It fastens the two legs of one side to the flat underside of a spraying drone's body. x runs outward from the machine's middle, y fore and aft from midway between the legs.

- Body: M4 threaded inserts at x = 73, y = ±18 and at x = 59, y = 0. The last one's screw also holds a hose tee, from below. The underside ends at x = 84.
- Legs: 15 mm tubes whose axes meet the underside at x = 82, y = ±50, and lean outward by 18° on the way down. Each ends 4.5 mm below the underside and has a fore-and-aft hole for an M3 bolt 20 mm from its end.
- Landing may put 250 N on one side's skid, at x = 200.
- Mud, water and crop chemicals, -20 to 50 °C.
- 4,000 a year. Left and right should be the same part.

One flange carries both sockets, so the legs keep their spacing, and symmetry fore and aft lets the same part serve left and right. I mould it in PA6-GF30 along the legs: both sockets then draw in one direction, and the flange simply lies at 18 degrees to it.

Each socket holds 34 mm of leg in a bore reamed to 15.1 mm and ends at a narrow shoulder. Above that it is cored out, which keeps the walls even. Flats on both sides seat the cross bolt's head and nut.

The flange is 6 mm thick, with three 4.5 mm holes. A landing on one skid levers it about the body's edge with 250 N x 116 mm = 29 N m. The screws sit only 11 and 25 mm inside that edge, so the innermost sees roughly 0.8 kN. That is a weak spot, and the insert's hold in the body needs a pull test.

At 4 mm the flange itself would be too weak. Each leg's half of that moment, 14.5 N m, twists it between the socket and the screws, where it is about 35 mm wide: 3 x 14,500 / (35 x 4²) = 78 MPa of shear, and moist PA6-GF30 bears only some 60 MPa. So it is 6 mm thick, which brings the shear down to 35 MPa. The screws suit that: M4 x 12 at x = 73, and M4 x 30 at x = 59, where the hose tee's eye takes up another 15 mm. The long one goes 9 mm into the body, whose hole there is 10 mm deep.

CAD program (CadQuery, mm):

```python
"""Leg socket. The origin lies midway between the legs' upper ends, at the brief's x = 83.5 and 4.5 below the body's underside; z runs up along the legs, and x outward at a right angle to them."""

import math
import cadquery as cq

DRAFT = 1.0
BORE_DRAFT = 0.6
CLEAR = {3: 3.4, 4: 4.5}  # clearance holes for M3 and M4
LEAD_IN = 0.6  # the chamfer in the mouth of each seat
ARM_Z = 398
BODY_H = 21
LEG_D = 15
LEG_LEAN = 18
LEG_HALF = 50
SKID_X = 200
SKID_Z = 14
LEG_FROM = 9
LEG_LENGTH = 368
FITTING_D = 20.4
FITTING_FLAT = 10.5
SOCKET_BOLT = -20
FLANGE_T, FLANGE_SCREWS, SIDE_TEE_EYE = 6, [(73, -18), (73, 18)], (59, 0)  # so thick because a landing twists the flange between sockets and screws


def slope(degrees):
    return math.tan(math.radians(degrees))


def boss(at, z0, z1, d, draft=DRAFT):
    """A drafted post or core pin from its root z0 to its tip z1, d across at the tip."""
    h = abs(z1 - z0)
    root = cq.Plane((*at, z0), (0.8, 0.6, 0), (0, 0, z1 - z0))
    return cq.Solid.makeCone(d / 2 + h * slope(draft), d / 2, h).moved(root.location)


LEG_TOP = LEG_FROM + LEG_LENGTH
SOCKET_DEPTH = 34
LEVEL = cq.Plane(cq.Location((0, 0, 0), (0, 1, 0), LEG_LEAN))  # the floor's directions, seen from a leg


def on_leg(s):
    """x and z of the point so far up a leg."""
    return SKID_X - s * math.sin(math.radians(LEG_LEAN)), SKID_Z + s * math.cos(math.radians(LEG_LEAN))


LEG_SEAT = LEG_D + 0.1  # reamed, where a leg ends
FLANGE_TOP = ARM_Z - BODY_H - on_leg(LEG_TOP)[1]

end, top = LEG_HALF + 11.5, 16
flat = FITTING_FLAT - 0.03 + (top - SOCKET_BOLT) * slope(BORE_DRAFT)

# one flange carries both sockets of a side
outline = (
    cq.Sketch()
    .polygon([(11.2, -end), (11.2, end), (-11.5, end), (-30, 14), (-30, -14), (-11.5, -end), (11.2, -end)])
    .vertices()
    .fillet(8)
)
socket = cq.Workplane("XY", origin=(0, 0, top)).placeSketch(outline).extrude(-(top + 14), taper=DRAFT)
socket = socket.cut(cq.Workplane(LEVEL).workplane(offset=FLANGE_TOP - FLANGE_T).rect(100, 140).extrude(-40))
socket = socket.union(
    cq.Workplane("XY", origin=(0, 0, top)).rect(2.8, 2 * LEG_HALF).extrude(-(top + 3.5), taper=DRAFT)
)
for y in (-LEG_HALF, LEG_HALF):
    socket = socket.union(boss((0, y), top, -SOCKET_DEPTH, FITTING_D - 0.4, BORE_DRAFT))
    socket = socket.union(
        cq.Workplane("XY", origin=(0, y, top))
        .rect(8, 2 * flat)
        .extrude(-(top - SOCKET_BOLT + 6), taper=BORE_DRAFT)
    )
for y in (-LEG_HALF, LEG_HALF):
    socket = socket.cut(boss((0, y), top, 0, LEG_D - 2))
socket = socket.cut(cq.Workplane(LEVEL).workplane(offset=FLANGE_TOP).rect(100, 140).extrude(40))

# flange screws and the side tee's eye
socket = socket.cut(
    cq.Workplane(LEVEL)
    .workplane(offset=FLANGE_TOP + 1)
    .pushPoints([(x - on_leg(LEG_TOP)[0], y) for x, y in [*FLANGE_SCREWS, SIDE_TEE_EYE]])
    .circle(CLEAR[4] / 2)
    .extrude(-(FLANGE_T + 2))
)

# reamed seats, where the drill's cone leaves a shoulder, and the bolts across them
seat_r, drill_r = LEG_SEAT / 2, (LEG_SEAT - 0.35) / 2
for y in (-LEG_HALF, LEG_HALF):
    seat = (
        cq.Workplane("XZ", origin=(0, y, -SOCKET_DEPTH))
        .polyline([
            (0, 0),
            (seat_r + LEAD_IN, 0),
            (seat_r, LEAD_IN),
            (seat_r, SOCKET_DEPTH),
            (drill_r, SOCKET_DEPTH),
            (0, SOCKET_DEPTH + drill_r * slope(31)),
        ])
        .close()
        .revolve(360, (0, 0, 0), (0, 1, 0))
    )
    bolt = (
        cq.Workplane("XZ", origin=(0, y, SOCKET_BOLT))
        .circle(CLEAR[3] / 2)
        .extrude(FITTING_FLAT + 1, both=True)
    )
    socket = socket.cut(seat).cut(bolt)

result = socket
```
